The hollow cast forearm of our robot has three openings in one flat side, left by the foundry's core. Each needs a lid; all three are the same, so that's 300 a year.

An opening is about 127 x 49 at the face, with rounded ends. Round its centre are four M6 threads in the casting, 120 apart along the opening and 72 across it. The wall there is 12 thick.

The lid carries nothing. It keeps cardboard dust and sticky spills out of the arm, it is in plain view, and people will wipe over it, so no sharp corners please.

A flat plate does the job, laser-cut from 2.5 mm mild steel and painted. There is nothing to bend and no tool to pay for. At 2.5 mm it stays flat between screws 120 apart.

It measures 176 x 96, which laps the casting by about 24 at the ends and 23 along the sides. That leaves room for the four screws outside the opening, with 12 mm from each hole's centre to the edge.

The corners have a radius of 28. They keep that same 12 mm round the screws and leave no point to catch a cloth. The holes are 6.6, so a cast face whose threads are a little off still takes the lid.

CAD program (build123d, mm):

```python
"""Forearm cover."""

from build123d import *

CLEAR = {3: 3.4, 4: 4.5, 5: 5.5, 6: 6.6, 8: 9, 10: 11, 12: 13.5, 16: 17.5, 20: 22}
MIDDLE = [(0, 0)]
BASE = (Align.CENTER, Align.CENTER, Align.MIN)


def corners(dx, dy, about=(0, 0)):
    return [(about[0] + i * dx / 2, about[1] + j * dy / 2) for i, j in ((1, 1), (-1, 1), (-1, -1), (1, -1))]


COVER, COVER_T, COVER_HOLES = (176, 96), 2.5, corners(120, 72)


def disc(d, z0, z1, at=MIDDLE, mode=Mode.ADD):
    with Locations(*[(x, y, min(z0, z1)) for x, y in at]):
        Cylinder(d / 2, abs(z1 - z0), align=BASE, mode=mode)


def hole(d, z0, z1, at=MIDDLE):
    disc(d, z0, z1, at, Mode.SUBTRACT)


def rounded(points, radius):
    """A polygon whose corners all have one radius."""
    with BuildSketch() as outline:
        Polygon(*points, align=None)
        fillet(outline.vertices(), radius)
    face = outline.face()
    return face if face.normal_at().Z > 0 else -face


def panel(width, height, radius, about=(0, 0)):
    return rounded(corners(width, height, about), radius)


def slab(outline, z0, z1):
    return Solid.extrude(outline.moved(Pos(0, 0, z0)), (0, 0, z1 - z0))


with BuildPart() as cover:
    add(slab(panel(*COVER, 28), 0, COVER_T))
    hole(CLEAR[6], 0, COVER_T, COVER_HOLES)

result = cover.part
```
